A loose acrylic cover lies over the well where the cuvettes are loaded. I need the ledge that carries its left edge, on the well's left wall, which is formed ABS and leans 3° toward the well's middle going down.

The cover is 136 mm long, front to rear, and 3 mm thick. Its underside belongs 7 mm below the deck. Lengthwise, take its rear edge as zero: 8 mm behind that the sampling needle passes up and down, so the cover must never slide back that far. Sideways, the cover's edge can lie up to 2.1 mm from the wall. At the height of the cover's underside the cuvettes' ends are 17.5 mm from the wall, and a finger needs 13.5 mm to get at them. A resting hand may put 10 N on this side. 300 a year.

Finger room rules here: 17.5 − 13.5 leaves 4 mm for the ledge, and the wall's lean takes 0.5 mm of that 10 mm further down, so I cut it by laser from 3 mm ABS sheet and glue it flat to the wall, which is the same plastic. With the cover pushed fully away, 3 − 2.1 still leaves 0.9 mm of ledge under it.

The strip is 10 mm high and about 131 mm long, starting 10 mm behind the cover's front edge. That gives some 1,300 mm² of glue, so 10 N is under 0.01 MPa.

At the rear end a lip, 5 mm long, rises 3 mm, level with the cover's top. Its front face stands 0.5 mm behind the cover's edge and stops it there; its rear face is still 2.5 mm short of the needle's axis. The lip's stop face keeps a sharp inner corner so that the cover's square edge seats against it. The corners away from that face are rounded to 1 mm.

CAD program (FreeCAD, mm):

```python
"""Thin rail, drawn lying flat: x runs rearward, with the cover's rear edge at x = -44; y runs up from the ledge's top, z from the wall into the well."""

import FreeCAD as App
import Part
from FreeCAD import Vector

TRAY_FRONT = -180
TRAY_REAR = -44
THIN_RAIL_T = 3

t = THIN_RAIL_T

front, lip = TRAY_FRONT + 10, TRAY_REAR + 0.5
points = [(front, -10), (lip + 5, -10), (lip + 5, 3), (lip, 3), (lip, 0), (front, 0)]
profile = Part.makePolygon([Vector(x, y, 0) for x, y in points + points[:1]])
rail = Part.Face(profile).extrude(Vector(0, 0, t))

# Round the upright edges, except the two on the lip's front face
corners = [
    e for e in rail.Edges
    if abs(e.CenterOfMass.z - t / 2) < 1e-6 and abs(e.CenterOfMass.x - lip) > 1e-6
]
rail = rail.makeFillet(1, corners)

result = rail
Part.show(result)
```
